In the drag of a fishing reel, friction rings are squeezed between metal plates. This plate lies between two of the rings and must turn with the gear that surrounds it, while the shaft inside turns separately.

- Friction rings on both faces: 18 mm inside, 29.6 mm outside. They need full backing.
- Gear: a 30 mm bore with two opposite slots, 6.2 mm wide, which reach 17.3 mm from the axis. The slots' outer corners are rounded by 1.1 mm.
- Shaft: 7.96 mm, not to be touched.
- Thickness available: 1.2 mm.
- Clamping: 1,200 N. Torque from the two faces together: 4.4 N m.
- It must slide along the slots as the rings wear.
- Heat from slipping, salt water and grease.
- Yearly need: 3,000.

Both faces rub, so the plate must be flat, smooth and rustproof. I take 304 stainless sheet, 1 mm thick, and laser cut the outline in one go.

The disc is 29.6 mm across, like the rings. Its 17 mm bore stands 0.5 mm inside theirs, so each ring is backed over its whole width, and the shaft is well clear.

Two ears 5.9 mm wide reach 17 mm radius. That leaves 0.3 mm of play across each slot and 0.3 mm at the tips, enough to slide as the rings wear. Each ear pushes with about 4.4 N m / (2 × 15.3 mm) = 144 N. Their corners are rounded by 1 mm, which leaves some 1.3 mm of straight flank in the slot, so the gear sees about 110 MPa there. Two ears rather than one keep the push balanced about the axis.

The model, in OpenSCAD:

```openscad
// Eared washer.

$fn = 96;

STEEL_T = 1;
DRAG_D = 29.6;
DRAG_BORE = 18;
EAR_R = 17;

eps = 0.01;

module ears() {
    linear_extrude(STEEL_T)
        offset(r = 1)
            offset(delta = -1)
                square([2 * EAR_R, 2 * 2.95], center = true);
}

difference() {
    union() {
        cylinder(d = DRAG_D, h = STEEL_T);
        ears();
    }
    translate([0, 0, -eps])
        cylinder(d = DRAG_BORE - 1, h = STEEL_T + 2 * eps);
}
```
